Between the white foot and the white shin of a robot figure we want a dark band that reads as an ankle joint.

Heights are from the floor. The foot's top ends at 277 in a slight oval, which reaches 42 from the leg's axis at the sides, 42.5 behind and 44 in front, and a round collar rises from it to 290: 78 in diameter at its base, narrowing upward by 0.6° a side. The shin cover begins just above 290 with a radius of 38.6. The band goes on with the foot, which is threaded down over a finished leg whose top flange measures 40 × 72.

Nothing loads it except shoes and mops. Two per robot, 1,000 a year.

A closed ring is possible, because its bore of just over 78 passes the 72 mm flange. That avoids a seam at the most visible joint of the leg. I mould it in black ABS and glue it to the collar; a separate piece gives a cleaner colour edge than masking and painting the foot.

The bore follows the collar's 0.6° taper with about 0.2 mm for glue, and the ring seats on the foot's top edge. The same taper lets it off the core. It is 13 mm high and fills the step from foot to shin. The wall is about 3 mm at the bottom, where its outer radius of 42.1 continues the foot's edge at the sides and the back; in front the foot's top shows as a white ledge, up to 1.9 mm wide. The outside leans in slightly, and the last 1.5 mm is bevelled to a radius of 40.3 towards the narrower shin. The mould parts at the lower edge, where the line is hidden against the foot.

The model, in build123d:

```python
"""Ankle cuff."""

import math
from functools import cache
from build123d import *

WALL, DRAFT = 3, 1
BOND = 0.1  # the bore's top has so much more radius than the collar's base; with the taper, 0.24 is left for glue
ANKLE_D, ANKLE_Z, CUFF_H = 78, 277, 13


def turned(profile, at=Plane.XY):
    """A solid of revolution from (r, height) points, about the normal of a plane."""
    return Solid.revolve(Face(Wire.make_polygon([at.from_local_coords((r, 0, h)) for r, h in profile])), 360, Axis(at.origin, at.z_dir))


def taper(length, angle=DRAFT):
    return length * math.tan(math.radians(angle))


def hollow(outside, room):
    with BuildPart() as shell:
        add(outside)
        add(room, mode=Mode.SUBTRACT)
    return shell.part


@cache
def cuff_forms():
    r, top = ANKLE_D / 2 + BOND, ANKLE_Z + CUFF_H
    return turned([(0, ANKLE_Z), (r + WALL, ANKLE_Z), (r + WALL - 0.4, top - 1.5), (r + 1.2, top), (0, top)]), turned([(0, ANKLE_Z - 1), (r + taper(CUFF_H, 0.6), ANKLE_Z - 1), (r, top), (0, top)])


result = hollow(*cuff_forms())
```
